On the canopy of our driverless truck we need a housing for the vehicle computer, open at the top. A separate lid closes it and carries the navigation laser, with the laser's foot 245 mm above the roof.

Take the housing's middle on the roof as origin, x forward and y left. The roof is 6 mm steel, flat from x -230 to 550 and y ±650. It has M6 threads on 360 x 840 for the housing, and M5 threads on 180 x 200 for the computer, which is 200 x 240 x 80 and gives off up to 45 W. Cables rise through 28 mm grommets at (120, ±300), and lamp leads through 20 mm holes at (-6, -420) and (-44, 300).

The lid's rim hangs 60 mm down outside the walls, and M4 screws hold it at x ±100, 215 above the roof. Snap-in filter vents need square openings of 45 mm. Dusty indoor air; 120 a year.

A folded tray suits 120 a year, because it needs no tool of its own. It is 2 mm DC01, cut flat with all its openings, bent up on four sides with relieved corners, and painted. Folding alone leaves each corner open: a slit of 0.4 mm up the walls, and a hole about 4 wide and 6 high at the floor. Dust gets in there past the filters, so polyurethane sealant closes the corners after painting. It is laid from inside and wiped flush outside and underneath, so that the lid still slides over the walls and the floor lies flat on the roof. The lid is folded with the same slits and holes. Its slits lie outside these walls, but its holes lie at their tops and open into the box, so its designer is asked to seal its four corners too, flush inside the rim.

The floor is 430 x 935, enough for the roof's screws on 360 x 840 and the lamp lead at y -420. The walls are 240 high, so the lid fits over them with the laser's foot at 245.

Each end wall has two vents of 45 x 45, at x ±158. All four lie at one height and have no fan, so they let the box breathe but carry off little of the computer's 45 W. That leaves through the painted steel: walls and lid have 1.06 m² together, and at 5.5 W/m² K the air inside gets about 8 K warmer than outside. The vents' upper edges lie at 162.5, below the lid's rim at 185, which therefore never covers them.

The computer's screws pass through 5.5 mm holes in the floor into the roof, so the thin sheet carries no weight. For the lid, 5.4 mm holes at 215 take self-clinching M4 nuts, as 2 mm sheet is too thin for a thread.

The part in CadQuery (millimetres):

```python
"""Navigation box."""

import cadquery as cq

SIDES = (-1, 1)
FREE = {3: 3.4, 4: 4.5, 5: 5.5, 6: 6.6, 8: 9, 10: 11, 12: 13.5, 16: 17.5, 20: 22}
CLINCH = (5.4, 7.9)  # hole and body of a self-clinching nut M4
SHEET_T = 2
NAV_X = 268
NAV = (430, 935, 240)
NAV_SCREWS = (360, 840)
NAV_VENT, NAV_VENT_X, NAV_VENT_Z, NAV_LID_SCREWS = 45, 158, 140, (100, 215)
COMPUTER_SCREWS = (180, 200)
NAV_CABLE = (120, 300)
NAV_CABLE_D = 28
LAMPS = ((262, -420), (224, 300))


def channel(across, along, height):
    """A sheet bent up at both sides, open upward, that runs along y."""
    t = SHEET_T
    inside = (
        cq.Workplane("XY", origin=(0, 0, t))
        .box(across - 2 * t, along, height - t, centered=(True, True, False))
        .edges("|Y and <Z").fillet(t)
    )
    return (
        cq.Workplane("XY")
        .box(across, along, height, centered=(True, True, False))
        .edges("|Y and <Z").fillet(2 * t)
        .cut(inside)
    )


def tray(length, width, height):
    """A folded sheet tray, open upward, with relieved corners."""
    t, ends = SHEET_T, 2 * SHEET_T + 1
    flap = ends - t - 0.3
    corners = cq.Workplane("XY", origin=(0, 0, 3 * t))
    side_flaps = corners.rarray(length - t, width - 2 * ends + flap, 2, 2).rect(t, flap).extrude(height - 3 * t)
    end_flaps = corners.rarray(length - 2 * ends + flap, width - t, 2, 2).rect(flap, t).extrude(height - 3 * t)
    return (
        channel(length, width - 2 * ends, height)
        .union(channel(width, length - 2 * ends, height).rotate((0, 0, 0), (0, 0, 1), 90))
        .union(side_flaps)
        .union(end_flaps)
    )


NAV_LID_HOLES = [(s * NAV_LID_SCREWS[0], NAV_LID_SCREWS[1]) for s in SIDES]

vents = (
    cq.Workplane("XZ")
    .pushPoints([(s * NAV_VENT_X, NAV_VENT_Z) for s in SIDES])
    .rect(NAV_VENT, NAV_VENT)
    .extrude(NAV[1], both=True)
    .edges("|Y").fillet(3)
)
lid_holes = cq.Workplane("XZ").pushPoints(NAV_LID_HOLES).circle(CLINCH[0] / 2).extrude(NAV[1], both=True)

floor = cq.Workplane("XY")
nav_holes = floor.rarray(*NAV_SCREWS, 2, 2).circle(FREE[6] / 2).extrude(SHEET_T)
computer_holes = floor.rarray(*COMPUTER_SCREWS, 2, 2).circle(FREE[5] / 2).extrude(SHEET_T)
lamp_holes = floor.pushPoints([(x - NAV_X, y) for x, y in LAMPS]).circle(20 / 2).extrude(SHEET_T)
cable_holes = (
    floor.pushPoints([(NAV_CABLE[0], s * NAV_CABLE[1]) for s in SIDES])
    .circle(NAV_CABLE_D / 2)
    .extrude(SHEET_T)
)

result = (
    tray(*NAV)  # its corners are sealed after painting; the sealant is left out
    .cut(vents)
    .cut(lid_holes)
    .cut(nav_holes)
    .cut(computer_holes)
    .cut(lamp_holes)
    .cut(cable_holes)
)
```
